A hollow carbon propeller blade needs a light filling that backs its skin while it is cured under pressure at 130 C; spars and skin carry the flight loads. With y along the blade from the propeller's axis, the outer surface, cambered up to 4%, has these leading edge (x, z), trailing edge (x, z) and thickness in mm: y 38: (-33, 7), (32, 7), 13; y 105: (-40, 12), (46, -16), 15; y 180: (-47, 14), (55, -19), 14; y 300: (-46, 11), (50, -11), 11; y 460: (-37, 8), (37, -3), 7. The skin is 1.5 thick at the hub and 1.3 at y 465, a flat hub block ends at y 32, and a spar lies under each skin, narrowing from 34 to 16 wide and from 2.4 to 0.6 thick, centred on x -2 at first and -15 from y 140. Volume is 1,000 a year.

Since it carries little in flight, the core can be rigid foam, stiff enough to hold its shape under the cure's pressure. At 130 C common polystyrene and PVC foams soften, so it is PMI foam, of a grade rated for that heat and pressure together. The twisted form would take long to mill on both faces, so it is formed in a shut mould that parts along the camber line.

It starts flat against the hub block at y 32 and ends short of y 465, where the blade is getting too thin for useful foam. Across the chord it fills at most the share from 6 to 75%, and only where the room inside the skin is more than 3.2 mm high. That avoids feather edges that would crumble in handling, and leaves both edges of the blade solid.

Beds in the upper and lower faces take the spars, so the tape lies flush and is located while the skin is laid.

CAD program (CadQuery, mm):

```python
"""Blade core."""

import math
import cadquery as cq

HUB_D = 84
HUB_H = 14
SKIN, TIP_SKIN, TRAILING_LAND, CAMBER = 1.5, 1.3, 1.3, 0.04
SPAR_W = (34, 16)
SPAR_T = (2.4, 0.6)
SPAR_X, SPAR_KNEE, THICKEST = (-2, -15), 140, 0.3  # its middle at the hub, and from the knee on, where it follows the thickest share of the chord
FILLER_FLAT = 32
CORE_FROM, CORE_TO, CORE_END, CORE_LAND = 0.06, 0.75, 465, 3.2  # the foam's share of the chord, its reach and its edges
BLADE = [(18, -37, 37, 7, 7, 13, 0), (38, -33, 32, 7, 7, 13, 0), (56, -35, 33, 9, -1, 13, 0.1), (76, -36, 37, 10, -10, 14, 0.4),
         (105, -40, 46, 12, -16, 15, 0.8), (140, -44, 53, 13, -18, 15, 1), (180, -47, 55, 14, -19, 14, 1), (230, -48, 53, 13, -17, 13, 1),
         (300, -46, 50, 11, -11, 11, 1), (380, -43, 44, 10, -6, 9, 1), (460, -37, 37, 8, -3, 7, 1), (540, -29, 29, 6, -1.5, 5, 1),
         (575, -25, 25, 5, -1, 4, 1), (589, -19, 23, 4, -1, 3.5, 1), (598, -4, 22, 2, -1, 2.5, 1), (603.5, 16, 21, -0.5, -1, 1.6, 1)]


def even(rows, count):
    """Rows at even steps, on curves that pass through the given ones and never overshoot them."""
    steps = [math.hypot(b[0] - a[0], 3 * (b[1] - a[1])) for a, b in zip(rows, rows[1:])]
    rates = [[(v - u) / h for u, v in zip(a, b)] for a, b, h in zip(rows, rows[1:], steps)]
    slopes = [rates[0], *([2 * p * q / (p + q) if p * q > 0 else 0 for p, q in zip(a, b)] for a, b in zip(rates, rates[1:])), rates[-1]]
    out = []
    for i in range(count):
        s, k = i * sum(steps) / (count - 1), 0
        while k < len(steps) - 1 and s > steps[k]:
            s, k = s - steps[k], k + 1
        t, h = s / steps[k], steps[k]
        out.append([(1 + 2 * t) * (1 - t) ** 2 * a + t * (1 - t) ** 2 * h * p + t * t * (3 - 2 * t) * b + t * t * (t - 1) * h * q
                    for a, b, p, q in zip(rows[k], rows[k + 1], slopes[k], slopes[k + 1])])
    return out


STATIONS = even(BLADE, 40)
CORE_STATIONS = [[FILLER_FLAT, *STATIONS[1][1:]], *[row for row in STATIONS[2:] if row[0] < CORE_END]]


def camber_line(row, s):
    """The point at the fraction s of a station's chord."""
    radius, x0, x1, z0, z1, _, wing = row
    return cq.Vector(x0 + (x1 - x0) * s, radius, z0 + (z1 - z0) * s + 4 * CAMBER * wing * (x1 - x0) * s * (1 - s))


def half_thickness(row, s):
    thick, wing = row[5:]
    form = lambda v: math.sqrt(1 - (1 - v) ** (5 - 2 * wing)) * (1 - v ** (5 - 3.5 * wing))
    return TRAILING_LAND / 2 * math.sqrt(1 - (1 - s) ** 4) + (thick - TRAILING_LAND) / 2 * form(s) / max(form(k / 20) for k in range(20))


def section_points(row, front, back, half):
    """Points from the back of a part of the chord along the underside, and from its front along the top."""
    shares = [front + (back - front) * (1 - math.cos(k * math.pi / 20)) for k in range(11)]
    return [[camber_line(row, s) + cq.Vector(0, 0, side * half(s)) for s in shares[::side]] for side in (-1, 1)]


def smooth(points):
    return cq.Edge.makeSpline(points, parameters=list(range(len(points))))


def core_half(row, s):
    """The skin drops one ply toward the tip."""
    return half_thickness(row, s) - SKIN + (SKIN - TIP_SKIN) * row[0] / CORE_END


def core_span(row):
    """The part of a station's chord that has room for foam."""
    roomy = [k / 1000 for k in range(1000) if core_half(row, k / 1000) > CORE_LAND / 2]
    return max(roomy[0], CORE_FROM), min(roomy[-1], CORE_TO)


def core_section(row):
    under, top = section_points(row, *core_span(row), lambda s: core_half(row, s))
    return cq.Wire.assembleEdges([smooth(under), cq.Edge.makeLine(under[-1], top[0]), smooth(top), cq.Edge.makeLine(top[-1], under[0])])


def blade_room():
    """All that lies inside a blade's skin."""
    return cq.Workplane(obj=cq.Solid.makeLoft([core_section(row) for row in CORE_STATIONS]))


def tapered(ends, radius):
    return ends[0] + (ends[1] - ends[0]) * (radius - FILLER_FLAT) / (CORE_END - FILLER_FLAT)


def spar_section(row, side):
    """All of a station that lies beyond a spar's inner face."""
    web = core_half(row, THICKEST) - tapered(SPAR_T, row[0])
    inner = [camber_line(row, s) + cq.Vector(0, 0, side * web) for s in (0, 0.5, 1)]
    outer = [point + cq.Vector(0, 0, side * HUB_H) for point in (inner[-1], inner[0])]
    corners = [inner[-1], *outer, inner[0]]
    return cq.Wire.assembleEdges([smooth(inner), *[cq.Edge.makeLine(a, b) for a, b in zip(corners, corners[1:])]])


def spar_band(side):
    middles = ((SPAR_X[0], FILLER_FLAT - 1), (SPAR_X[1], SPAR_KNEE), (SPAR_X[1], CORE_END))
    outline = [(x + way * tapered(SPAR_W, y) / 2, y) for way in (1, -1) for x, y in middles[::way]]
    beyond = cq.Solid.makeLoft([spar_section(row, side) for row in STATIONS[: len(CORE_STATIONS) + 2]])
    return cq.Workplane(obj=beyond).intersect(cq.Workplane("XY").polyline(outline).close().extrude(HUB_D, both=True))


def make_blade_core():
    core = blade_room()
    for side in (-1, 1):
        core = core.cut(spar_band(side))
    return core


result = make_blade_core()
```
